Design the floor of a spraying drone's centre frame; 500 a year. Datum: machine centre, x sideways.

- Four arms at 45°. Each has two clamps standing on the floor, 92 and 140 mm out and 62 mm wide, with M4 threads ±26 mm and 3 mm dowels ±18 mm across the arm.
- Leg feet below: M4 at (±91.7, ±124.7) and (±101.6, ±134.6).
- Canopy around it: inside 285 x 381 mm, corners cut 75 mm at 45° and rounded. A 3 mm foam strip seals the edge. Its brackets take M3 at (±131.4, ±26).
- Board posts: M3 at (±38, ±14). Fuse: M4 at (±31, 98).
- Two battery sockets, 34 x 16 mm, pass through at (±27, 148), with M3 21.5 mm either side.
- 12 mm grommets at (±124, ±48) and (100, 0).

A gust makes each arm pull outward with 1.5 kN. Live 44 V poles and radio aerials sit close by, in chemical spray.

The floor must take 1.5 kN from each arm, insulate the battery poles and let radio through. That points to glass-epoxy: G10 sheet, 3 mm thick, drilled and routed. Aluminium of that thickness would short a damaged socket and add about 0.24 kg.

Across a clamp, 62 mm less two 4.5 mm and two 3.05 mm holes leaves 47 x 3 = 141 mm². The pull gives 1,500 / 141 = 11 MPa, perhaps three times that at a hole's edge, which is small for G10.

The dowel holes are only 0.05 mm over size, so they place the clamps and line up each pair; the screws have ordinary clearance, 4.5 mm for M4 and 3.4 mm for M3. The outline follows the canopy 2.2 mm inside its wall, which squeezes the 3 mm foam. The socket windows are 0.6 mm larger than the sockets, with rounded corners that a router can cut.

CAD program (build123d, mm):

```python
"""Lower plate."""

import math
from build123d import *

SIDES = (1, -1)
CLEAR = {3: 3.4, 4: 4.5, 5: 5.5, 6: 6.6}  # clearance holes of metric screws
ARM_Z = 431
ARM_ANGLES = (225, 315, 45, 135)
CANOPY_Z = 403.5
CANOPY_WALL = 1.5
CANOPY_DRAFT = 3
CANOPY_CORNER_R = 32
CANOPY_PLAN = [(144, 116), (68, 192)]
RIM_GAP = 2.2
CANOPY_SCREW_Y = 26
SKID_X = 247
SKID_Y = 280
LOWER_T = 3
ROOT_CLAMP = (8, 62, 50)
LOWER_Z = ARM_Z - ROOT_CLAMP[2] / 2 - LOWER_T
FLOOR_Z = LOWER_Z + LOWER_T
ROOT_R = (92, 140)
ROOT_SCREW_Y = 26
DOWEL = (3, 8)
DOWEL_Y = 18
DOWEL_PLAY = 0.05
FOOT_SCREW_R = (153, 167)
EAR_HOLE = 11
EAR_X = CANOPY_PLAN[0][0] - CANOPY_WALL - (FLOOR_Z - CANOPY_Z) * math.tan(math.radians(CANOPY_DRAFT))
HOSE_HOLE = (124, 48)
LEAD_HOLE = (100, 0)
GROMMET_D = 12
QS10 = (34, 16)
QS10_AT = (27, 148)
QS10_EAR = 21.5
FUSE_Y = 98
FUSE_EAR = 31
BOARD_POST = (38, 14)


def both_sides(points):
    return [*points, *[(-x, y) for x, y in reversed(points)]]


def four_sides(points):
    return both_sides([*[(x, -y) for x, y in reversed(points)], *points])


def on_arms(radii, across):
    """Points of the frame, given along and across each of the four arms."""
    return [tuple((Rot(0, 0, a) * Pos(r, v)).position)[:2] for a in ARM_ANGLES for r in radii for v in across]


def four(x, y):
    return [(sx * x, sy * y) for sx in SIDES for sy in SIDES]


def foot_place(angle):
    """The plane of the leg that stands under the arm at that angle."""
    return Rot(0, 0, angle) * Pos(0, (SKID_Y - SKID_X) / math.sqrt(2) * (1 if angle % 180 == 45 else -1))


def canopy_plan(inset):
    """The outline of the canopy's rim, smaller all round by inset."""
    with BuildSketch() as plan:
        Polygon(*four_sides(CANOPY_PLAN), align=None)
        fillet(plan.vertices(), CANOPY_CORNER_R)
        offset(amount=-inset)
    return plan.sketch


def foot_screws():
    return [tuple((foot_place(a) * Pos(r, 0)).position)[:2] for a in ARM_ANGLES for r in FOOT_SCREW_R]


def root_screws():
    return on_arms(ROOT_R, (ROOT_SCREW_Y, -ROOT_SCREW_Y))


def root_dowels():
    return on_arms(ROOT_R, (DOWEL_Y, -DOWEL_Y))


def socket_screws():
    return [(s * QS10_AT[0] + e * QS10_EAR, QS10_AT[1]) for s in SIDES for e in SIDES]


def fuse_screws():
    return [(s * FUSE_EAR, FUSE_Y) for s in SIDES]


def lower_plate_holes():
    return {CLEAR[4]: root_screws() + foot_screws() + fuse_screws(),
            CLEAR[3]: four(*BOARD_POST) + four(EAR_X - EAR_HOLE, CANOPY_SCREW_Y) + socket_screws(),
            DOWEL[0] + DOWEL_PLAY: root_dowels(), GROMMET_D: [*four(*HOSE_HOLE), LEAD_HOLE]}


with BuildPart() as plate:
    with BuildSketch():
        add(canopy_plan(CANOPY_WALL + RIM_GAP))
        for d, places in lower_plate_holes().items():
            with Locations(*places):
                Circle(d / 2, mode=Mode.SUBTRACT)
        with Locations(*[(s * QS10_AT[0], QS10_AT[1]) for s in SIDES]):
            RectangleRounded(QS10[0] + 0.6, QS10[1] + 0.6, 2.5, mode=Mode.SUBTRACT)
    extrude(amount=LOWER_T)

result = plate.part
```
